Users of a welding robot lead cables of their own up the front of its lower arm and need a fixed bar there to tie them to, with at least 4 mm behind it for a cable tie. The arm is a casting 96 mm wide, with edges rounded to 14 mm and an M6 thread in each flank, both 34 mm behind its front face, which slopes by about 2 mm either way over the height of the bar; a hand may pull on the bar with 100 N, spatter falls on it, and 1,200 are needed a year.

The two threads face away from each other, so one strip bent into a U can reach both and cross the front between them. I laser-cut it from 2 mm S235 and bend it twice, with no welding.

- **Width inside:** 96 mm, so that the legs lie flat on the flanks.
- **Depth:** the bar's inner face lies 40 mm ahead of the screws. That leaves about 6 mm to the arm at mid-height and over 4 mm at the closest edge, enough for a tie.
- **Bends:** 12 mm inside radius, which clears the arm's rounded edges at that stand-off.
- **Strip:** 18 mm wide. A pull of 100 N in the middle bends it with at most 100 × 96 / 4 = 2,400 Nmm, or 200 MPa on 12 mm³, below yield.

The 6.6 mm holes sit 10 mm from the ends, whose corners are rounded to 6 mm. Tumbling takes the sharp edges off before paint, as cables rub here.

The part in FreeCAD (millimetres):

```python
"""Cable strap, lying on one leg: x runs along the arm, y forward from the legs' ends, 10 mm behind the screws, and z across the arm."""

import math
import FreeCAD as App
import Part
from FreeCAD import Vector

X, Z = Vector(1, 0, 0), Vector(0, 0, 1)

ARM_HALF = 48
THICKNESS, RADIUS = 2, 12
STRAP_LEG, STRAP_WIDTH = 38, 18
HEIGHT = 2 * (ARM_HALF + THICKNESS)


def strap_side(radius):
    """One side of the bent sheet, from the end of the lower leg to that of the upper."""
    x = -STRAP_WIDTH / 2
    low = THICKNESS + RADIUS
    high = HEIGHT - low
    front = STRAP_LEG + radius
    slant = radius * math.sqrt(0.5)

    a = Vector(x, 0, low - radius)
    b = Vector(x, STRAP_LEG, low - radius)
    c = Vector(x, front, low)
    d = Vector(x, front, high)
    e = Vector(x, STRAP_LEG, high + radius)
    f = Vector(x, 0, high + radius)
    return [
        Part.LineSegment(a, b).toShape(),
        Part.Arc(b, Vector(x, STRAP_LEG + slant, low - slant), c).toShape(),
        Part.LineSegment(c, d).toShape(),
        Part.Arc(d, Vector(x, STRAP_LEG + slant, high + slant), e).toShape(),
        Part.LineSegment(e, f).toShape(),
    ]


def leg_end(z):
    x = -STRAP_WIDTH / 2
    return Part.LineSegment(Vector(x, 0, z), Vector(x, 0, z + THICKNESS)).toShape()


outside = strap_side(RADIUS + THICKNESS)
inside = strap_side(RADIUS)
profile = Part.Wire(outside + [leg_end(HEIGHT - THICKNESS)] + inside[::-1] + [leg_end(0)])
part = Part.Face(profile).extrude(X * STRAP_WIDTH)

# rounded corners at the legs' ends
corners = [e for e in part.Edges
           if abs(e.CenterOfMass.y) < 1e-6 and abs(e.Length - THICKNESS) < 1e-6]
part = part.makeFillet(6, corners)

# screw holes, through both legs
part = part.cut(Part.makeCylinder(6.6 / 2, HEIGHT + 2, Vector(0, 10, -1), Z))

result = part
Part.show(result)
```
